A marking head hangs out over a table, and this arm carries it from a pillar.

Datum: the arm's left end on its axis. The distance between the two 12 mm end plates, which are welded on, is 268 mm. Each has two M10 threads, 40 mm above and below the axis, and needs support all round them. The head weighs about 3 kg. Its stamp works 94 mm to the left of the datum and 32 mm to the front of the axis, and if it jams it pushes up with 157 N. The mark should not shift by more than 0.05 mm from bending.

An air throttle with an M12 x 1 stud screws into the top, 58 mm from the left end, where a fitter can reach it. Room: 100 mm wide and 180 high. Ten a year.

The load is off to one side, so the arm is twisted as well as bent, and a closed tube resists both. I use S235 rectangular tube, 80 wide and 160 high, sawn square at 268 mm. Its walls stand round both M10 threads in each end plate, about 40 mm from each.

Bending is small. The stamp is 362 mm from the far end, and 157 x 362³ / (3 x 210,000 x 4.78 million) gives 0.0025 mm, far below the 0.05 allowed. The section is thus chosen by the end plates and not by strength.

The throttle decides the wall. At 3 mm, it gives the M12 x 1 stud three full threads, so no nut is needed inside a tube that is closed at both ends. That tapped hole in the top is the only one. The arm is painted after welding.

The model, in build123d:

```python
"""Marker arm."""

from build123d import *

DOWN = (0, 0, -1)
BASED = (Align.CENTER, Align.CENTER, Align.MIN)
TUBE, TUBE_WALL, TUBE_RADIUS = 50, 2, 4
ARM = (80, 160)
ARM_WALL = 3
ARM_L = 268
MARKER_KNOB_X = 58


def toward(point, way):
    return Plane(origin=point, z_dir=way).location


def rounds(points, way, diameter, length, mode=Mode.ADD):
    with Locations(*[toward(p, way) for p in points]):
        Cylinder(diameter / 2, length, align=BASED, mode=mode)


def holes(points, way, diameter, depth):
    rounds(points, way, diameter, depth, Mode.SUBTRACT)


def tube_section(plane, size=(TUBE, TUBE), wall=TUBE_WALL, radius=TUBE_RADIUS):
    with BuildSketch(plane) as sketch:
        RectangleRounded(*size, radius)
        RectangleRounded(size[0] - 2 * wall, size[1] - 2 * wall, radius - wall, mode=Mode.SUBTRACT)
    return sketch.sketch


with BuildPart() as part:
    extrude(tube_section(Plane.YZ, ARM, ARM_WALL, 2 * ARM_WALL), amount=ARM_L)
    holes([(MARKER_KNOB_X, 0, ARM[1] / 2)], DOWN, 12, ARM_WALL)

result = part.part
```
